Two of these hold a battery box behind the frame of a powered leg, one on each side. The prosthetist must be able to lean the box back by up to 24° from its foremost place, then lock it.

Seen from the right, with the frame's lower M4 thread as origin, X forward and Y up:
- a second M4 thread in the frame at (0, 9);
- the box's two M4 threads at (−18.0, 13.0) and (−8.0, 20.0) in the foremost place.

The faces of frame and box lie in one plane, and both sides are alike. The box weighs about 0.5 kg with its battery, centred near (−26, 73). Allow 5 g at heel strike, shared by the pair. The bracket is in plain view. Yearly number: 20.

All four threads lie in one plane, so a flat plate does the job. It is laser-cut from 3 mm 6061-T6 and painted, and the same piece serves either side.

The lower frame screw is the pivot. The upper one passes through an arc-shaped slot of 9 mm radius that runs 24° forward from straight above the pivot, so the box can lean back by that much. Holes and slot are 4.5 mm wide for M4, and the outline keeps a 5 mm radius round each of them.

Each bracket takes 0.25 kg × 5 g = 12 N at 77 mm from the pivot, about 0.95 N m. Friction under the slot's screw holds the angle: 2 kN × 0.15 × 9 mm = 2.7 N m. That leaves a factor of nearly three without teeth or a second slot.

The part in CadQuery (millimetres):

```python
"""Box bracket, seen from the right: X forward, Y up. The frame's lower thread, which is the brief's origin, lies at (-59, 130) here."""

from math import atan2, cos, degrees, hypot, radians, sin
import cadquery as cq


def polar(r, angle, about=(0, 0)):
    return (about[0] + r * cos(radians(angle)), about[1] + r * sin(radians(angle)))


def shifted(p, dx, dz):
    return (p[0] + dx, p[1] + dz)


BOX_PIVOT, BOX_CLAMP = (-59, 130), (-59, 139)
BOX_AT = (-78, 158)
BOX_TILT = 14
BOX_LUGS = [(-2.7, -14.8), (8.7, -10.4)]
BRACKET_T = 3
CLEAR = {2: 2.4, 2.5: 2.9, 3: 3.4, 4: 4.5, 5: 5.5, 6: 6.6, 8: 9}


def turn(offset, angle):
    return polar(hypot(*offset), degrees(atan2(offset[1], offset[0])) + angle)


def in_box(p):
    return shifted(BOX_AT, *turn(p, BOX_TILT))


BRACKET_SWING = 12


def bracket_slot(offset=0):
    """Start, middle and end of the arc that lets the box swing about the lower screw."""
    r = BOX_CLAMP[1] - BOX_PIVOT[1] + offset
    return [polar(r, 90 + a, BOX_PIVOT) for a in (0, -BRACKET_SWING, -2 * BRACKET_SWING)]


rear, front = (in_box(p) for p in BOX_LUGS)
start, _, end = bracket_slot()
outer, inner = bracket_slot(CLEAR[4] / 2), bracket_slot(-CLEAR[4] / 2)

bracket = (
    cq.Workplane("XY")
    .polyline([BOX_PIVOT, end, front, rear])
    .close()
    .offset2D(5)
    .extrude(BRACKET_T)
    .faces(">Z")
    .workplane(origin=(0, 0, 0))
    .pushPoints([BOX_PIVOT, rear, front])
    .hole(CLEAR[4])
)

# the curved slot, with round ends
slot = (
    cq.Workplane("XY")
    .moveTo(*outer[0])
    .threePointArc(outer[1], outer[2])
    .threePointArc(polar(CLEAR[4] / 2, -2 * BRACKET_SWING, end), inner[2])
    .threePointArc(inner[1], inner[0])
    .threePointArc(polar(CLEAR[4] / 2, 180, start), outer[0])
    .close()
    .extrude(BRACKET_T)
)

result = bracket.cut(slot)
```
